Please design the shaft that joins the crank wheel of a corn sheller to its shelling disc. Distances run back from the front face of the wheel's hub.

- Wheel hub: 0 to 18.5 mm, bore 15 mm
- 6202 bearings, 15 mm bore: 20 to 31 and 68 to 79 mm, with a spacer between
- Disc hub: 80.5 to 96 mm, bore 16 mm
- Shims, 1.5 mm, fill the gaps beside the bearings

Each hub has a keyway for a 5 × 5 × 14 key. An M14 lock nut, 14.1 mm high, in front of the wheel is tightened to 40 N m and must clamp the whole stack, disc included. Nothing may reach the tooth tips at 102.5 mm. The drive carries 5 N m, and ears push the disc forward with 160 N. Barn air is damp. 4,000 a year.

The nut pulls from the front, so the shaft needs its own abutment behind the disc: a head 21 mm across and 3.5 mm thick, which ends 3 mm short of the tooth tips.

The nut sets the load. 40 N m on M14 gives at most about 40 / (0.2 × 0.014) = 14.3 kN, as the lock nut's own drag takes a share. The weakest section is the 11 mm relief behind the thread, 95 mm², at 150 MPa. Tightening also twists it with about half the torque: 20 N m gives 77 MPa of shear, and about 200 MPa combined. C45 steel, which yields at about 300 MPa when normalised, carries that, and the 5 N m of drive adds little.

The shaft is turned from bar. Both journals are ground to 15.005 mm for a tight fit in the inner rings, with a 14.6 mm waist between them, so only the seats need grinding. The hub seats are 0.04 mm under their bores, so wheel and disc slide on. Two keyseats, 3 mm deep, are milled in line. Zinc plating, masked at the seats, keeps off rust.

CAD program (CadQuery, mm):

```python
"""Shaft. y runs back along its axis; y = 0 is 1 mm behind the front face of the wheel's hub, so the brief's distances are y + 1."""

import cadquery as cq

WALL = 4
HUB_Y = (-1, 17.5)
BOSS_Y = (19, 78)
SHAFT_D = 15
BEARING_W = 11
SHIM_T = 1.5
JOURNAL_D = SHAFT_D + 0.005
WAIST_D, WAIST_Y, SLIP = 14.6, (BOSS_Y[0] + BEARING_W + 1, BOSS_Y[1] - BEARING_W - 1), 0.04  # relief between the journals; play in the hubs
NUT_THREAD, SHAFT_END, RELIEF_D, RELIEF_W = 14, -21, 11, 4  # the hub nut is tightened to 40 N m
DISC_BORE, HEAD_D, HEAD_H = 16, 21, 3.5
KEY_W, KEY_L, KEY_SEAT, KEY_Y = 5, 14, 3, (10, 87.5)
DISC_Y = 88
DISC_STEP = 3
DISC_HUB, DISC_FACE = BOSS_Y[1] + SHIM_T, DISC_Y + DISC_STEP + WALL


def turned(*outline):
    """A solid about the shaft, from an outline of (radius, y)."""
    return cq.Workplane("XY").polyline(outline).close().revolve(360, (0, 0, 0), (0, 1, 0))


def shaft_outline():
    """(radius, y) from the threaded end to the head."""
    thread, wheel, journal, disc = NUT_THREAD / 2, (SHAFT_D - SLIP) / 2, JOURNAL_D / 2, (DISC_BORE - SLIP) / 2
    relief = HUB_Y[0] + RELIEF_W - 1
    return [(RELIEF_D / 2, SHAFT_END), (thread, SHAFT_END + 1.5), (thread, relief - RELIEF_W), (RELIEF_D / 2, relief - RELIEF_W), (RELIEF_D / 2, relief), (thread, relief), (wheel, relief + 0.5),
            (wheel, HUB_Y[1]), (journal, HUB_Y[1] + 0.5), (journal, WAIST_Y[0]), (WAIST_D / 2, WAIST_Y[0] + 1), (WAIST_D / 2, WAIST_Y[1] - 1), (journal, WAIST_Y[1]),
            (journal, DISC_HUB + 0.5), (disc, DISC_HUB + 1.5), (disc, DISC_FACE), (HEAD_D / 2, DISC_FACE), (HEAD_D / 2, DISC_FACE + HEAD_H)]


shaft = turned((0, SHAFT_END), *shaft_outline(), (0, DISC_FACE + HEAD_H))
for y, bore in zip(KEY_Y, (SHAFT_D, DISC_BORE)):
    keyway = (
        cq.Workplane("XY", origin=(0, y, bore / 2 - KEY_SEAT))
        .slot2D(KEY_L, KEY_W, 90)
        .extrude(KEY_W)
    )
    shaft = shaft.cut(keyway)

result = shaft
```
